The stator core of a small servo motor is a stack of these sheets, 61.6 mm long, and carries the field at 467 Hz at rated speed and 533 Hz at most. From the shaft axis, it must sit tight in an aluminium housing bored 61 ±0.015 mm, clear an eight-pole rotor of 34.2 mm diameter by about 0.5 mm, and let a 35 mm bearing pass through during assembly. Epoxy potting, keyed in pockets of the housing, fills the room round the winding. Twelve coils, each of 112 turns of 0.335 mm wire, are wound in place one to a tooth by a needle working from the bore, with 1.5 mm left between neighbouring coils and film 0.25 mm thick lining each slot. Insulators at both ends locate by 1.4 mm pegs at 27.5 mm radius, at 30, 180 and 330 degrees from a tooth's centre; 1.76 million sheets are needed a year.

At 467 Hz eddy currents rule out thick sheet, so I take 0.35 mm M270-35A. At this volume a progressive die pays: bore and peg holes first, then slots, then the blank.

The outside is 61.08 ±0.042 mm, which makes the stack 0.02 to 0.14 mm tight in its housing at room temperature. When both are 100 K warmer, the aluminium has grown about 0.06 mm more than the steel, so the loosest stacks are then held by the potting alone. The 35.2 mm bore gives the rotor its 0.5 mm gap and passes the bearing with 0.1 mm a side.

Each tooth is 4.6 mm wide and gathers the flux of 9.2 mm of bore, so its field is about twice that in the gap. Away from the peg holes the yoke is 3.1 mm at its thinnest, behind the middle of a slot. Slot openings of 2.2 mm leave the needle its way after the film's lips are in. Slot corners are rounded 0.5 mm, so that the film can follow them. The peg holes are 1.5 mm and sit behind teeth, where the yoke is widest.

The model, in CadQuery:

```python
"""Stator lamination."""

import math
import cadquery as cq

SLOTS = 12
SHEET = 0.35
STATOR_D, STATOR_BORE = 61, 35.2  # the front bearing goes in through the bore
SHRINK = 0.08  # the middle of the stator's interference; the potting, keyed in the housing's pockets, also holds it when hot
TOOTH_W, TIP_R, ROOT_R, SLOT_GAP, SLOT_CORNER = 4.6, 18.8, 26.5, 2.2, 0.5
HALF_SLOT = math.radians(180 / SLOTS)
PEG_R = 27.5
PEG_HOLE = 1.5
PEG_ANGLES = (30, 180, 330)


def polar(radius, angle):
    return radius * math.cos(math.radians(angle)), radius * math.sin(math.radians(angle))


PEGS = [polar(PEG_R, angle) for angle in PEG_ANGLES]


def slot_corners(inset=0, lip=None):
    """The corners of the slot beside the tooth on +x, inset from its walls. They start under the tooth's tip, and the slot is symmetric."""
    tip, flank, root = TIP_R + inset, TOOTH_W / 2 + inset, ROOT_R - inset
    mouth = lip or tip * math.tan(HALF_SLOT) - SLOT_GAP / 2 / math.cos(HALF_SLOT)
    side = [(tip, mouth), (tip, flank), (root, flank)]
    cos, sin = math.cos(2 * HALF_SLOT), math.sin(2 * HALF_SLOT)
    return [*side, (root, root * math.tan(HALF_SLOT)), *[(x * cos + y * sin, x * sin - y * cos) for x, y in reversed(side)]]


def slot_cutter():
    """One slot, with its opening into the bore."""
    corners = slot_corners()
    inward = polar(-3, 180 / SLOTS)
    mouth = [(x + inward[0], y + inward[1]) for x, y in (corners[-1], corners[0])]
    return (
        cq.Workplane("XY")
        .polyline([*corners, *mouth])
        .close()
        .extrude(SHEET)
        .edges("|Z")
        .filter(lambda e: any(math.dist((e.Center().x, e.Center().y), c) < 0.01 for c in corners[1:-1]))
        .fillet(SLOT_CORNER)
    )


slot = slot_cutter()
lamination = (
    cq.Workplane("XY")
    .circle((STATOR_D + SHRINK) / 2)
    .circle(STATOR_BORE / 2)
    .pushPoints(PEGS)
    .circle(PEG_HOLE / 2)
    .extrude(SHEET)
)
for i in range(SLOTS):
    lamination = lamination.cut(slot.rotate((0, 0, 0), (0, 0, 1), i * 360 / SLOTS))

result = lamination
```
